The removable battery of a small drone needs a tray that latches by itself and comes out by finger. It slides into a bay 37.7 mm wide, 14 mm high and 70 mm deep, which widens by 0.5° on all four sides, floor and roof included, toward its mouth; it may stand out by up to 10 mm. Datum is the bay's front wall at floor level. The floor, 1.2 mm thick at the latch, has a window 12 mm wide from 63.9 to 67.8 mm. The tray holds a 34 × 51.5 × 10 mm pouch cell on 1 mm of foam, 28 × 30 mm and centred under it, and ahead of it a 34.4 × 10.4 × 0.8 mm board, its underside 3.4 mm up. Two sockets on the board face forward, 11.4 mm wide on centre and 8.9 mm wide 11.6 mm to the right, seen from the front. Plugging in pushes them back with up to 20 N, which must not reach the cell. A lid closes the top, 12.8 mm up, and its rib stops the latch after 2.4 mm of lift. Annual quantity: 100,000.

A pouch cell has no shell of its own, so the tray must keep plug forces and edges away from it. I mould it in ABS, 37.4 mm wide and 76 mm long, with 1.1 mm walls.

The board rests on three ledges between the front wall, which is notched for both sockets, and a bulkhead 9 mm high. The bulkhead takes the push and has two notches for the cell's leads.

The bay is wider at its mouth, so ramped pads near the rear fill it by 0.58 mm a side and stop the rattle, without rubbing over the whole stroke.

The latch is a tongue cut from the floor, 20 mm wide and 18 mm long. Its barb catches the window by 1 mm. Treated as a rigidly held beam, it lets go at about 5 N on the finger pad, with some 21 MPa at its root. The tongue runs under the last 10 mm of the cell, so the foam ends ahead of it, and the lid's rib stops it when it has risen 0.95 mm at the cell's end, by the same beam. That is too close to the 1 mm gap: the root's give and the foam's tolerance use up the last 0.05 mm, so the tongue can press on the pouch. The lid's rib must be 0.4 mm longer. It then stops the latch after 2 mm, with 0.8 mm of rise at the cell's end and 1.2 mm at the barb, which still frees its 1 mm catch. Ribs on the rear flanks give grip. The cavity leaves downward, and the tongue's slits run in the same direction.

CAD program (CadQuery, mm):

```python
"""Battery case, in the drone's coordinates: the bay's front wall lies at y = -10 and its floor there at z = 24.3.
The front faces -y, and right, seen from the front, is +x."""

import math
import cadquery as cq

DRAFT = 1
FINE_DRAFT = 0.6  # ribs, pins, bores and long slides
KEEL_Z = 22.5
TAIL_Y = 60
BAY_FRONT = -10
PACK_HALF = 18.7
PACK_BOTTOM = 24.4
PACK_TOP = 38.2
PACK_REAR = 66
PACK_WALL = 1.1
CELL = (34, 51.5, 10)
CELL_Y = 29
LATCH_ROOT = 45
LATCH_Y = 57.5
LATCH_HALF = 10
BARB = 1.7
BARB_HALF = 5
PAD, PAD_FRONT, PAD_RAMP = 0.58, 53.5, 3  # pads that fill the bay's mouth, each behind a ramp
PACK_BOARD_REAR = 1.7
PACK_BOARD_Z = 27.7
PACK_BOARD_THICK = 0.8
CELL_LEADS = {"red": (11.6, -0.6), "black": (-15.2, -1.2)}
USB_X = 11.6

PACK_RIM = PACK_TOP - PACK_WALL
PACK_FLOOR = PACK_BOTTOM + PACK_WALL
PACK_BOARD_TOP = PACK_BOARD_Z + PACK_BOARD_THICK


def lean(height, draft=DRAFT):
    return abs(height) * math.tan(math.radians(draft))


def rounded(width, length, r):
    return cq.Sketch().rect(width, length).vertices().fillet(r)


def prism(x0, x1, y0, y1, start, end, draft=DRAFT):
    """A rectangle extruded from start to end, narrowing by draft."""
    return (
        cq.Workplane("XY", origin=((x0 + x1) / 2, (y0 + y1) / 2, start))
        .rect(x1 - x0, y1 - y0)
        .extrude(end - start, taper=draft)
    )


def pack(start, end, inset=0):
    """The outline of the pack, moved inward by inset and extruded from start to end."""
    return (
        cq.Workplane("XY", origin=(0, (BAY_FRONT + PACK_REAR) / 2, start))
        .placeSketch(rounded(2 * (PACK_HALF - inset), PACK_REAR - BAY_FRONT - 2 * inset, 1.5 - inset))
        .extrude(end - start, taper=FINE_DRAFT)
    )


case = pack(PACK_RIM, PACK_BOTTOM).faces("<Z").edges().chamfer(0.4)

# pads that fill the mouth of the bay, and finger grips
right = [
    (PACK_HALF - PAD / PAD_RAMP, PAD_FRONT - PAD_RAMP - 1),
    (PACK_HALF + PAD, PAD_FRONT),
    (PACK_HALF + PAD, PAD_FRONT + 5),
]
case = case.union(
    cq.Workplane("XY", origin=(0, 0, PACK_RIM))
    .polyline(right + [(-x, y) for x, y in reversed(right)])
    .close()
    .extrude(PACK_BOTTOM + 3 - PACK_RIM, taper=FINE_DRAFT)
)
for y in (TAIL_Y + 1, TAIL_Y + 3.2):
    case = case.union(prism(-PACK_HALF - 1, PACK_HALF + 1, y, y + 1.2, PACK_RIM, PACK_BOTTOM + 1, FINE_DRAFT))

# two pads on the floor, with a ramp ahead
for x in (-15, 13):
    case = case.union(
        cq.Workplane("YZ", origin=(x, 0, 0))
        .polyline([
            (PAD_FRONT - PAD_RAMP - 1, PACK_BOTTOM + PAD / PAD_RAMP),
            (PAD_FRONT, PACK_BOTTOM - PAD),
            (PAD_FRONT + 5, PACK_BOTTOM - PAD),
            (PAD_FRONT + 5, PACK_BOTTOM + PAD / PAD_RAMP),
        ])
        .close()
        .extrude(2)
    )

case = case.cut(pack(PACK_RIM, PACK_FLOOR, PACK_WALL))

# the rib behind the cell, open above the latch
cell_rear = CELL_Y + CELL[1] / 2
gap_half = LATCH_HALF + 1.5 + lean(PACK_RIM - PACK_FLOOR + 1)
case = case.union(
    prism(-PACK_HALF + 0.5, PACK_HALF - 0.5, cell_rear + 0.8, cell_rear + 2, PACK_FLOOR - 0.3, PACK_FLOOR + 7, FINE_DRAFT)
    .cut(prism(-gap_half, gap_half, LATCH_ROOT, TAIL_Y, PACK_RIM, PACK_FLOOR - 1))
)

# the board lies on three ledges between the front wall and a bulkhead, which takes the push of both sockets and shields the cell
for x, rear in ((-17.4, PACK_BOARD_REAR + 0.5), (0, BAY_FRONT + 5.5), (17.4, PACK_BOARD_REAR + 0.5)):
    case = case.union(prism(x - 0.7, x + 0.7, BAY_FRONT + 0.6, rear, PACK_FLOOR - 0.3, PACK_BOARD_Z, FINE_DRAFT))

bulkhead = (
    prism(-PACK_HALF + 0.5, PACK_HALF - 0.5, PACK_BOARD_REAR + 0.05, PACK_BOARD_REAR + 1.2, PACK_FLOOR - 0.3, PACK_FLOOR + 9, FINE_DRAFT)
    .faces(">Z")
    .edges()
    .chamfer(0.25)
)
lead_half = 1.1 + lean(PACK_RIM - PACK_BOARD_TOP + 0.1)
for x, _ in CELL_LEADS.values():
    bulkhead = bulkhead.cut(
        prism(x - lead_half, x + lead_half, PACK_BOARD_REAR - 1, PACK_BOARD_REAR + 2, PACK_RIM, PACK_BOARD_TOP - 0.1)
    )
case = case.union(bulkhead)

# the latch: a tongue in the floor, with a barb and a finger pad
tip = PACK_REAR - 2.6
case = case.cut(
    cq.Workplane("XY", origin=(0, 0, PACK_BOTTOM - 1))
    .polyline([
        (-LATCH_HALF - 1, LATCH_ROOT),
        (-LATCH_HALF, LATCH_ROOT),
        (-LATCH_HALF, tip),
        (LATCH_HALF, tip),
        (LATCH_HALF, LATCH_ROOT),
        (LATCH_HALF + 1, LATCH_ROOT),
        (LATCH_HALF + 1, tip + 1),
        (-LATCH_HALF - 1, tip + 1),
    ])
    .close()
    .extrude(PACK_WALL + 1.01)
)
case = case.union(
    cq.Workplane("YZ")
    .polyline([
        (LATCH_Y - 3.2, PACK_BOTTOM),
        (LATCH_Y - 0.5, PACK_BOTTOM - BARB),
        (LATCH_Y, PACK_BOTTOM - BARB),
        (LATCH_Y, PACK_BOTTOM),
    ])
    .close()
    .extrude(BARB_HALF, both=True)
)

pad_front, pad_rear = TAIL_Y + 1.2, tip - 0.1
pad_height = PACK_BOTTOM - (KEEL_Z - 1.7)
pad_edge = 0.3
pad_lean = lean(pad_height - pad_edge, 2)
pad_sections = [
    rounded(2 * (BARB_HALF - inset), pad_rear - pad_front - 2 * inset, r).moved(cq.Location((0, 0, -depth)))
    for depth, inset, r in (
        (0, 0, 0.5),
        (pad_height - pad_edge, pad_lean, 0.5 - pad_lean),
        (pad_height, pad_lean + pad_edge, 0.15),
    )
]
case = case.union(
    cq.Workplane("XY", origin=(0, (pad_front + pad_rear) / 2, PACK_BOTTOM))
    .placeSketch(*pad_sections)
    .loft(ruled=True)
)

# openings for the blade socket and the USB-C socket
for x, half in ((0, 5.95), (USB_X, 4.7)):
    case = case.cut(prism(x - half, x + half, BAY_FRONT - 1, BAY_FRONT + 1.6, PACK_RIM + 1, PACK_BOARD_TOP - 0.1))

result = case
```
